The side panels of an ice machine need holding at their front edge, by something that a grille or cover then hides. Measure x inward from the panel's outer face and y back from the cabinet front.

The panel is 1 mm stainless. Its front edge returns 16 mm inward at y 0 and ends in a lip that reaches back to y 8. The corner post's front face is at y 20, with a screw hole at x 24.5 for a 4.2 mm tapping screw, its head 8 mm across and 3.4 mm high; the screwdriver comes from the front. From x 17 inward a grille fills the space in front of y 15, so screw heads must stay behind that.

Two of these share a sideways pull of 100 N on the panel's front edge. The same piece must serve left and right panels. Splashes and cleaning agents reach it. Yearly need: 6,000.

A small angle joins the two faces: one leg flat on the panel's inside, the other flat on the post. I make it from 1 mm 304 stainless, like the panel, so that it can be spot-welded on and no fastener shows outside.

The panel leg reaches from y 3 to 20; the bend takes the last 2 mm, which leaves 15 mm flat for the weld. The post leg ends at x 31 and has one 4.5 mm hole at x 24.5. A screw head 8 mm across then clears the panel's 16 mm return by 4.5 mm, so a driver reaches it straight from the front.

Each bracket takes 50 N, at worst at the panel's edge, 19.5 mm in front of the post leg. On a bend 30 mm long and 1 mm thick that is 975 N·mm over 5 mm³, or 195 MPa, just under the 210 MPa yield. The hole sits at mid-height, so the piece is the same turned over and fits either side.

The model, in FreeCAD:

```python
"""Side bracket."""

import FreeCAD as App
import Part
from FreeCAD import Vector

SKIN = 1
CLEAR = 4.5
Y0 = 20
SIDE_TAB = 31
SIDE_SCREW_X = 24.5


def edge_at(shape, point):
    return min(shape.Edges, key=lambda e: e.CenterOfMass.distanceToPoint(point))


profile = Part.makePolygon([
    Vector(SIDE_TAB, Y0, -15),
    Vector(SKIN, Y0, -15),
    Vector(SKIN, 3, -15),
    Vector(2 * SKIN, 3, -15),
    Vector(2 * SKIN, Y0 - SKIN, -15),
    Vector(SIDE_TAB, Y0 - SKIN, -15),
    Vector(SIDE_TAB, Y0, -15),
])
bracket = Part.Face(profile).extrude(Vector(0, 0, 30))
bracket = bracket.makeFillet(2 * SKIN, [edge_at(bracket, Vector(SKIN, Y0, 0))])
bracket = bracket.makeFillet(SKIN, [edge_at(bracket, Vector(2 * SKIN, Y0 - SKIN, 0))])

screw_hole = Part.makeCylinder(
    CLEAR / 2, 3 * SKIN, Vector(SIDE_SCREW_X, Y0 + SKIN, 0), Vector(0, -1, 0)
)

result = bracket.cut(screw_hole)
Part.show(result)
```
